- Limits how far a pump's discharge reed can open, and clamps its root.
- Datum: centre of the 8 mm discharge port, on the valve face; y runs along the reed toward its root.
- Reed: spring steel 0.3 thick, 10 wide, with a 12 mm round head over the port; free to bend up to y = 17, clamped from there to y = 35.
- Two M4 cap screws at y = 22 and 30, heads 4 high, go through stop and reed into the face.
- The reed should rise 1 to 1.5 mm over the port's centre.
- Room: 6 each side of the centreline, y up to 36, and 10 above the face, screw heads included.
- It opens 48 to 57 times a second, in hot oil and helium.
- 150 a year.

The reed needs a firm clamp behind y = 17 and a backstop in front of it, so one wedge-shaped block does both. Its underside is flat from 17 to 35 mm, then slopes away at 4 degrees. Over the port's centre that gives 17 × tan 4° = 1.19 mm of lift, inside the range asked for.

The slope runs on to y = −6, the edge of the reed's head, so the head lands over its full length, with 1 mm overhanging on each side. The block is 4 mm thick at the clamp and still 2.4 mm at the tip. With the reed and the screw heads the stack is 8.3 mm high, under the 10 mm available.

It is 10 mm wide, like the reed. Mild steel S235 is enough, since the reed does the flexing. The profile is milled with the block on its side, so slope and clamp face come from one setting. Two 4.5 mm holes are drilled, and tumbling takes off the burrs.

The model, in build123d:

```python
"""Reed stop. z = 0 is its clamp face, on top of the reed and so 0.3 above the valve face."""

import math
from build123d import *

THIN = 1.52
THICK = 3.04
CLEAR = {3: 3.4, 4: 4.5, 5: 5.5, 6: 6.6, 8: 8.5}
REED_W = 10
REED_HEAD = 12
REED_ROOT = 17
REED_END = 35
REED_SCREW_YS = (22, 30)
REED_LIFT, REED_STOP_T = 4, 4  # degrees, thickness


def boss(d, z0, z1, mode=Mode.ADD):
    with Locations((0, 0, (z0 + z1) / 2)):
        Cylinder(d / 2, abs(z1 - z0), mode=mode)


def bore(d, z0, z1):
    boss(d, z0, z1, Mode.SUBTRACT)


def pierce(places, d, t=THICK):
    """Holes through a sheet that lies at these places."""
    with Locations(*places):
        bore(d, -t - THIN - 0.5, t + THIN + 0.5)


tip, high = -REED_HEAD / 2, REED_STOP_T
rise = (REED_ROOT - tip) * math.tan(math.radians(REED_LIFT))
with BuildPart() as stop:
    with BuildSketch(Plane.YZ):
        Polygon((tip, rise), (REED_ROOT, 0), (REED_END, 0), (REED_END, high), (tip, high), align=None)
    extrude(amount=REED_W / 2, both=True)
    pierce([(0, y) for y in REED_SCREW_YS], CLEAR[4], high)

result = stop.part
```
